Each end of a rodless cylinder's yoke needs a cover that keeps chips away from the slot and holds the wipers. Heights count from the barrel's top, x from the yoke's end face.

- Yoke end: 20 mm wide, from 0.4 to 11 mm up. M2.5 threads 4 mm deep at y = ±6.5, 7.4 mm up. In its middle, a tunnel that is open below: 8.6 mm wide up to 3.1 mm, and 6.2 mm wide from 3.5 mm to its roof at 4.3 mm.
- Barrel: a bed 8.6 mm wide and 1 mm deep; in it a steel strip 8 mm wide, its top at -0.85 mm.
- A felt, 14.4 mm wide and 3 mm thick, must be held against strip and barrel. As cut, it is 3.3 mm high, and 4.15 mm at a tongue 8.6 mm wide that enters the bed.
- A 1.5 mm sponge cord comes along both sides of the yoke, under a roof at 1.05 mm, and must be led round the front.
- Fixed parts come within 22.5 mm of the yoke's end. What the cover leaves of that gap can crush a finger; the machine guards it.
- 2 m/s, chips and dust; 4,000 a year.

At 4,000 a year a moulding pays, and nylon takes knocks from chips. The cover is 8 mm long and 19.7 mm wide, just inside the yoke's sides, and parts on the face toward the yoke.

A shoe 7.8 mm wide dips 0.45 mm into the barrel's bed and passes 0.4 mm above the strip, so it pushes chips out before they reach the felt. Behind it, a pocket 14.6 mm wide and 2.8 mm deep squeezes the 3 mm felt against the yoke on both sides of the tunnel, and its roof, 2.8 mm up, presses the felt down by 0.5 mm.

A felt only 14.4 mm wide does not keep fine chips out: between its ends at y = ±7.2 and the cord at y = ±8.5, an opening 1.3 mm wide and 0.4 mm high leads under the yoke. The pocket's side walls are therefore cut away up to 1.05 mm over the pocket's depth, and the felt's designer is asked for ears there, 1.3 mm high and as thick as the felt, that widen it to 17.6 mm. They press 0.3 mm into the cord on each side, since a mere touch would leave a corner open under the cord's round flank. The cover needs this felt: without the ears, the opening stays.

A tenon, 6 mm wide and 3 mm long, enters the yoke's tunnel and centres the cover. The cord climbs a ramp on each side and lies in a groove across the front, where its own tension keeps it.

Two M2.5 screw heads sit in seats 3.3 mm deep, with 4.7 mm of nylon under them. Further pockets from behind core out the thick middle.

CAD program (CadQuery, mm):

```python
"""End cover. x = 0 is the yoke's end face, z = 42 the barrel's top."""

import math
import cadquery as cq

LEAD = 0.3  # broken top edge; the cord's ramp also starts this much early
EDGE_R = 0.4  # corners of extrusions
DRAFT = 1
SLIP, MOULD_SLIP = 0.1, 0.2  # play beside the cord and, halved, over the tenon; play of the felt in its pocket
SMALL_SEAT_D = 5.2
BED_Z = 41
STRIP_T = 0.15
COVER = 8
YOKE_W, YOKE_TOP, YOKE_UNDER = 20, 53, 42.4
TUNNEL_TOP = 46.3
COVER_W, COVER_DRAFT = 19.7, 0.6
COVER_SCREW_W, COVER_SCREW_Z = 13, 49.4
COVER_SEAT = 3.3
COVER_WALL, COVER_BOSS, POCKET_R = 1.8, 1.2, 0.6
WIPER_D = 1.5
WIPER_FRONT_Z = 44.2
WIPER_RAMP = (0.9, 5.5)
REBATE_Z = 43.05  # squeezes the sponge wiper onto the barrel by 30 %
SHOE_W, SHOE_GAP = 7.8, 0.4  # the cover's shoe pushes chips out of the strip's bed
TENON_W, TENON, TENON_LEAD, COVER_CLEAR = 6, 3, 0.4, 2.7
FELT_W = 14.4
FELT_EARS_W = 17.6  # across the felt's ears, which press 0.3 into the cord on each side
FELT_ROOF = 44.8
FELT_SEAT = 2.8


def lean(length, degrees):
    return length * math.tan(math.radians(degrees))


def both_sides(half):
    """An outline from its right half."""
    return [*half, *[(-u, v) for u, v in reversed(half) if u]]


def core(width, bottom, top, radius, depth):
    """A drafted core with rounded corners, from x = 0 into the cover."""
    profile = cq.Sketch().rect(width, top - bottom).vertices().fillet(radius)
    return (
        cq.Workplane("YZ", origin=(0, 0, (bottom + top) / 2))
        .placeSketch(profile)
        .extrude(depth, taper=DRAFT)
    )


def cover_pocket():
    """Cores the cover out from behind: the felt's seat, room for its ears, a pocket behind it, and one between the screws."""
    narrow, low = (COVER_SCREW_W - SMALL_SEAT_D) / 2 - COVER_BOSS, TUNNEL_TOP + POCKET_R
    behind = FELT_ROOF - MOULD_SLIP
    felt = core(FELT_W + MOULD_SLIP, 2 * BED_Z - FELT_ROOF, FELT_ROOF, EDGE_R, FELT_SEAT)
    ears = core(FELT_EARS_W + MOULD_SLIP, 2 * BED_Z - REBATE_Z, REBATE_Z, EDGE_R, FELT_SEAT)
    back = core(FELT_W - 2 * COVER_BOSS, behind - COVER_BOSS, behind, EDGE_R, COVER - WIPER_D - COVER_WALL)
    middle = (
        core(2 * narrow, low, YOKE_TOP - COVER_WALL, POCKET_R, COVER - COVER_WALL)
        .faces(">X")
        .edges()
        .fillet(EDGE_R)
    )
    return felt.union(ears).union(back).union(middle)


side, rebate = COVER_W / 2, YOKE_W / 2 - WIPER_D
shoe, roof = BED_Z + STRIP_T + SHOE_GAP, WIPER_FRONT_Z + WIPER_D / 2
face = [(side, YOKE_UNDER), (side, YOKE_TOP - EDGE_R), (side - EDGE_R, YOKE_TOP)]
shoe_face = [(SHOE_W / 2, shoe), (SHOE_W / 2, WIPER_FRONT_Z)]
slope = [
    (0, shoe),
    (0, REBATE_Z),
    (WIPER_RAMP[0] - LEAD, REBATE_Z),
    (WIPER_RAMP[1], roof),
    (COVER, roof + lean(COVER - WIPER_RAMP[1], DRAFT)),
    (COVER, shoe),
]

cover = (
    cq.Workplane("YZ")
    .polyline(both_sides(face))
    .close()
    .extrude(COVER, taper=COVER_DRAFT)
    .faces(">X")
    .edges(">Z")
    .chamfer(LEAD)
)
cover = cover.union(
    cq.Workplane("YZ").polyline(both_sides(shoe_face)).close().extrude(COVER, taper=COVER_DRAFT)
)

# Way of the wiper ring: up each side and across the front
for s in (-1, 1):
    cover = cover.cut(
        cq.Workplane("XZ", origin=(0, s * (rebate - SLIP), 0))
        .polyline(slope)
        .close()
        .extrude(-s * 2 * WIPER_D)
    )
cover = cover.cut(
    cq.Workplane("XY", origin=(COVER, 0, WIPER_FRONT_Z)).box(2 * WIPER_D, 2 * YOKE_W, WIPER_D)
)
cover = cover.cut(cover_pocket())

# The tenon centres the cover in the yoke's tunnel, and the felt holds it up against the roof
tenon = (
    cq.Workplane("XY", origin=(-TENON / 2, 0, FELT_ROOF))
    .box(TENON, TENON_W, TUNNEL_TOP - SLIP / 2 - FELT_ROOF, centered=(True, True, False))
    .faces("<X")
    .edges()
    .chamfer(TENON_LEAD)
)
cover = cover.union(tenon)

for s in (-1, 1):
    seat = cq.Solid.makeCone(
        SMALL_SEAT_D / 2 - lean(COVER_SEAT, 2 * DRAFT),
        SMALL_SEAT_D / 2,
        COVER_SEAT,
        pnt=cq.Vector(COVER - COVER_SEAT, s * COVER_SCREW_W / 2, COVER_SCREW_Z),
        dir=cq.Vector(1, 0, 0),
    )
    cover = cover.cut(cq.Workplane(obj=seat))
    cover = cover.cut(
        cq.Workplane("YZ", origin=(0, s * COVER_SCREW_W / 2, COVER_SCREW_Z))
        .circle(COVER_CLEAR / 2)
        .extrude(COVER)
    )

result = cover
```
